Inside a robot's balancing cylinder, oil at up to 300 bar acts on the rod's side of this piston and plain air on the other. The bore is honed to 80 mm. The rod ends in a 40 mm shoulder, a 4 mm relief and 34 mm of M30 x 2 thread, and pulls with up to 113 kN. It is screwed in with thread locker, which also has to seal the thread. The piston carries a bought one-way seal, 80 x 65 x 12, and guide tape 5.5 wide and 1.5 thick. From the rod's shoulder it may be at most 45 mm long, or it strikes the cylinder's end. It moves at about 0.3 m/s, for years without being opened. Each robot has one, so 200 are made a year.

Steel must never rub on the honed bore, so the body is turned to 79.6 mm and two bands of guide tape carry it. Their grooves have a 77 mm floor, which brings the tape out to the bore, and they lie near both ends, where they hold the piston straight best. The seal sits between them in a groove 12.4 mm wide with a 65 mm floor. One seal is enough, because only one side holds oil.

The oil pushes the piston away from the rod's shoulder, so the thread takes the whole load. Over 34 mm, with half the thread's cylinder counted, 113 kN shears it with about 75 MPa. C45 carries that easily and needs no heat treatment.

The length is 40 mm, which holds the three grooves and the rod's 38 mm end, and stays 5 mm inside the limit. The thread goes right through, which is simple to tap and clean. It would also let the oil past the seal, so the thread locker must fill it all round: a grade rated for oil at 300 bar, on degreased threads, cured before the cylinder is filled. It also keeps the piston from unscrewing.

CAD program (build123d, mm):

```python
"""Piston. z counts from its air end; the rod's shoulder bears on the other end, at z = PISTON_L."""

import math
from collections import namedtuple
from functools import cache
from build123d import *

LEAD = 0.8  # lead-in chamfers
PITCH = {3: 0.5, 4: 0.7, 5: 0.8, 6: 1, 8: 1.25, 10: 1.5, 12: 1.75, 14: 2, 16: 2, 20: 2.5, 24: 3}
KEYS = {20: (6, 6, 3.5), 32: (10, 8, 5), 38: (10, 8, 5), 40: (8, 7, 4), 60: (8, 7, 4)}  # keys by shaft: wide, high, sunk; this piston has none
KEY_L = 25
P9 = 0.03
BORE_D = 80
ROD_THREAD = 30
PISTON_L, PISTON_SEAL, PISTON_GUIDES = 40, (65, 13.8, 26.2), [(77, 3.4, 9), (77, 31, 36.6)]  # grooves: floor, from, to
X = Vector(1, 0, 0)
Z = Vector(0, 0, 1)


def up(z):
    return Pos(0, 0, z)


Drilling = namedtuple("Drilling", "at d depth kind thread pitch", defaults=("drill", 0, 0))  # at: the mouth, z out of the metal


def pilot_drill(d, kind, pitch):
    return round(d - {"tap": pitch, "ream": 0.5 if d > 13 else 0.2}.get(kind, 0), 1)


def tapped(places, m, grip, pitch=None):
    """Tapped holes for a screw that goes in by grip."""
    pitch = pitch or PITCH[m]
    return [Drilling(at, m, math.ceil(grip + 2 * pitch) + math.ceil(2.5 * pitch), "tap", math.ceil(grip + 2 * pitch), pitch) for at in places]


def cone_rise(small, large):
    return (large - small) / 2 / math.tan(math.radians(59))


def turned(*profile, fillets=()):
    """A revolve about Z through (diameter, z); fillets: (index, radius)."""
    with BuildPart() as part:
        with BuildSketch(Plane.XZ) as half:
            with BuildLine():
                Polyline(*[(d / 2, z) for d, z in profile], close=True)
            make_face()
            for k, radius in fillets:
                fillet(half.vertices().sort_by_distance((profile[k][0] / 2, profile[k][1], 0))[0], radius)
        revolve(axis=Axis.Z)
    return part.part


def rod(d, z0, z1, bore=0):
    return turned((bore, z0), (d, z0), (d, z1), (bore, z1))


def stepped(steps, lead=LEAD, inside=False):
    """(diameter, z) along steps (diameter, from, to), with a chamfer on every outer corner."""
    way, points = -1 if inside else 1, []
    for k, (d, z0, z1) in enumerate(steps):
        for z, other, sign in ((z0, k - 1, 1), (z1, k + 1, -1)):
            drop = way * (d - steps[other][0]) / 2 if 0 <= other < len(steps) else 9
            c = min(lead, drop / 2, (z1 - z0) / 4) if d and drop > 0.5 else 0
            points += [(d - 2 * way * c, z), (d, z + sign * c)][::sign] if c else [(d, z)]
    return points


def lathe(outside, inside=None):
    """A turned piece from its outer and inner outline."""
    return turned(*outside, *(inside or [(0, outside[0][1]), (0, outside[-1][1])])[::-1])


@cache
def drill_body(d, depth, kind, thread, pitch):
    if kind == "flat":
        return rod(d, -depth, 0)
    core = pilot_drill(d, kind, pitch)
    sized = {"ream": [(d, -depth)], "tap": [(d, -thread), (core, -thread)]}.get(kind, [])
    return turned((0, 0), (d, 0), *sized, (core, -depth), (0, -depth - cone_rise(0, core)))


def cut_holes(holes):
    for flat in (True, False):
        if tools := [h.at * drill_body(*h[1:]) for h in holes if (h.kind == "flat") == flat]:
            add(tools, mode=Mode.SUBTRACT)


def key_place(d, z):
    """The floor of a shaft's keyway; x runs along the shaft."""
    return Location(Plane((d / 2 - KEYS[d][2], 0, z), x_dir=Z, z_dir=X))


def make_key(d, length=KEY_L, under=0):
    with BuildPart() as key:
        with BuildSketch():
            SlotOverall(length, KEYS[d][0] - under)
        extrude(amount=KEYS[d][1])
    return key.part


Shaft = namedtuple("Shaft", "outside inside grooves keys holes", defaults=(None, (), (), ()))
PISTON = Shaft(stepped([(BORE_D - 0.4, 0, PISTON_L)]), grooves=[PISTON_SEAL, *PISTON_GUIDES], holes=tapped([up(PISTON_L)], ROD_THREAD, PISTON_L, 2))
s = PISTON

with BuildPart() as part:
    add(lathe(s.outside, s.inside))
    for floor, z0, z1 in s.grooves:
        add(rod(max(d for d, z in s.outside) + 2, z0, z1, floor), mode=Mode.SUBTRACT)
    for d, z, length in s.keys:
        add(key_place(d, z) * make_key(d, length, P9), mode=Mode.SUBTRACT)
    cut_holes(s.holes)

result = part.part
```
